This block is the heart of a small air-powered gripper: it hangs from the turning stem and holds the rod on which two fingers slide. From the guide rod's axis as datum (4 mm rod, held at its middle), the stem comes down from above with a knurled end 5 mm in diameter and 4.4 mm long that brings up to 1 N·m; a 6 mm piston rod slides parallel to the guide rod, 21 mm behind it, and must be kept from swinging round it when a fingertip 36 mm below is pushed sideways with 5 N. The closed fingers leave 9 mm between them, finger links pass 5 mm in front, and a slider on the stem must be stopped with its underside 7.7 mm up, where it presses with 27 N; 2,000 blocks a year are needed.

Four jobs meet in one small piece, so I mill it from solid 6061-T6. It is 8 mm wide, which leaves 0.5 mm to each closed finger.

The guide rod sits in a reamed 4 mm bore. Below it a 0.8 mm slit and an M2.5 screw clamp the rod, so it can be changed.

The stem's knurl is pressed into a blind seat from above. That seat can't go deeper, since only 0.9 mm remains between its drilled end and the rod's bore. The top face, 7.7 mm up, is itself the slider's stop.

Behind, a tail ends in a fork that straddles the piston rod with 0.05 mm of play. A 5 N push at a fingertip comes to 5 × 36 / 21 = 8.6 N there. The tail's neck is 5 mm thick and sees about 4 MPa; the 2 mm prongs see about 6 MPa.

CAD program (build123d, mm):

```python
"""Centre block."""

import math
from typing import NamedTuple
from build123d import *

GRIP_MOST = 27.5
PITCH = {2: 0.4, 2.5: 0.45, 3: 0.5, 4: 0.7}
CLEAR = {2.5: 2.9, 3: 3.4}
LEAD_IN = 0.3
DRILL_POINT = 0.3  # height of a 118 degree point, in diameters
RUN_OUT = 2  # pitches of drilled hole under a blind thread
REAM_STOCK, REAM_RUN_OUT = 0.2, 0.6
RUN = 0.05  # added to a slot in which a shaft slides
PISTON_ROD = 6
BALL_BUSH = (4, 8, 12)  # LM4UU: bore, outside, length
GUIDE_D = BALL_BUSH[0]
FINGER_THICK = 10
FINGER_PIVOT = (8.2, -14)
LINK_LENGTH = 30
SLIDER_PIVOT = 6.5
SLIDER_HEIGHT = 8
BLOCK_HALF, BLOCK_UNDER, BLOCK_CLAMP, BLOCK_SLIT = 4, -9.5, -5.5, 0.8
STEM_SEAT, STEM_SEAT_LENGTH = 5, 4.4
CYLINDER_AT = 21
TAIL_NECK, TAIL_PRONG, TAIL_CORNER = 5, 2, 2.2  # the block's forked tail straddles the piston rod, and keeps the fingers from swinging
HIGH = (Align.CENTER, Align.CENTER, Align.MAX)
DOWN = (0, 0, -1)


def slider_height(grip):
    """The slider's pivots above the guide rod, at that opening."""
    return FINGER_PIVOT[1] + math.sqrt(LINK_LENGTH**2 - (grip / 2 + FINGER_PIVOT[0] - SLIDER_PIVOT) ** 2)


BLOCK_TOP = round(slider_height(GRIP_MOST) - SLIDER_HEIGHT / 2, 2)  # stops the slider at full opening


def contour(corners, plane=Plane.XY):
    """A polygon; a corner with a third number is rounded to that radius."""
    points = [c[:2] for c in corners]
    if sum(a[0] * b[1] - b[0] * a[1] for a, b in zip(points, points[1:] + points[:1])) < 0:
        points.reverse()
    with BuildSketch(plane) as sketch:
        Polygon(*points, align=None)
        for x, y, radius in (c for c in corners if len(c) == 3):
            fillet(sketch.vertices().sort_by_distance((x, y, 0))[0], radius)
    return sketch.sketch


class Holes(NamedTuple):
    """Equal holes: their mouths, the way into the piece, a countersink's diameter, a counterbore's diameter and depth."""

    name: str
    kind: str  # drill, ream or tap
    d: float
    at: list
    along: tuple
    depth: float
    blind: bool = False
    sink: float = 0
    step: tuple = ()
    flat: bool = False  # a flat floor in place of the drill's point
    run_out: float = REAM_RUN_OUT  # drilled beyond a blind reamed hole

    @property
    def core(self):
        return round({"drill": self.d, "ream": round(self.d - REAM_STOCK, 1), "tap": self.d - PITCH.get(self.d, 0)}[self.kind], 2)

    @property
    def core_depth(self):
        return self.depth + self.blind * {"drill": 0, "ream": self.run_out, "tap": RUN_OUT * PITCH.get(self.d, 0)}[self.kind]


def drill(groups):
    """Cuts the holes in the piece that is being built."""
    for h in groups:
        mouths = [Plane(p, z_dir=-Vector(h.along)) for p in h.at]
        with Locations(*mouths):
            Cylinder(h.d / 2, h.depth, align=HIGH, mode=Mode.SUBTRACT)
            if h.core_depth > h.depth:
                Cylinder(h.core / 2, h.core_depth, align=HIGH, mode=Mode.SUBTRACT)
            if h.step:
                Cylinder(h.step[0] / 2, h.step[1], align=HIGH, mode=Mode.SUBTRACT)
            if h.sink:
                Cone(0, h.sink / 2, h.sink / 2, align=HIGH, mode=Mode.SUBTRACT)
        if h.blind and not h.flat:
            with Locations(*[m.offset(-h.core_depth) for m in mouths]):
                Cone(0, h.core / 2, DRILL_POINT * h.core, align=HIGH, mode=Mode.SUBTRACT)


def reamed(name, d, at, along, depth, blind=False):
    return Holes(name, "ream", d, at, along, depth, blind, sink=d + 2 * LEAD_IN)


FINGER_HALF = FINGER_THICK / 2
TAIL_SLOT, TAIL_ROOT, TAIL_END = (PISTON_ROD + RUN) / 2, CYLINDER_AT - PISTON_ROD / 2 - 0.5, CYLINDER_AT + PISTON_ROD / 2
BLOCK_TAIL = [(FINGER_HALF, TAIL_NECK / 2, TAIL_CORNER), (TAIL_ROOT - 4, TAIL_NECK / 2, TAIL_CORNER), (TAIL_ROOT, TAIL_SLOT + TAIL_PRONG, 2), (TAIL_END, TAIL_SLOT + TAIL_PRONG, 0.5),
              (TAIL_END, TAIL_SLOT, 0.5), (TAIL_ROOT, TAIL_SLOT, TAIL_CORNER)]  # its upper half
BLOCK_OUTLINE = [(-FINGER_HALF, BLOCK_UNDER), (FINGER_HALF, BLOCK_UNDER), *[(y, -z, r) for y, z, r in BLOCK_TAIL], *BLOCK_TAIL[::-1], (FINGER_HALF, BLOCK_TOP), (-FINGER_HALF, BLOCK_TOP)]
BLOCK_SIDE_HOLES = [reamed("guide rod", GUIDE_D, [(BLOCK_HALF, 0, 0)], (-1, 0, 0), 2 * BLOCK_HALF)]
BLOCK_STEM_HOLES = [reamed("stem", STEM_SEAT, [(0, 0, BLOCK_TOP)], DOWN, STEM_SEAT_LENGTH - 0.2, True)._replace(flat=True)]
BLOCK_CLAMP_HOLES = [Holes("clamp screw", "tap", 2.5, [(0, -FINGER_HALF, BLOCK_CLAMP)], (0, 1, 0), FINGER_THICK + 1),
                     Holes("clamp screw's head", "drill", CLEAR[2.5], [(0, -FINGER_HALF, BLOCK_CLAMP)], (0, 1, 0), FINGER_HALF - BLOCK_SLIT / 2, step=(5, 2.4))]

with BuildPart() as block:
    extrude(contour(BLOCK_OUTLINE, Plane.YZ), BLOCK_HALF, both=True)
    Box(3 * BLOCK_HALF, BLOCK_SLIT, 12, align=HIGH, mode=Mode.SUBTRACT)
    drill(BLOCK_SIDE_HOLES + BLOCK_STEM_HOLES + BLOCK_CLAMP_HOLES)

result = block.part
```
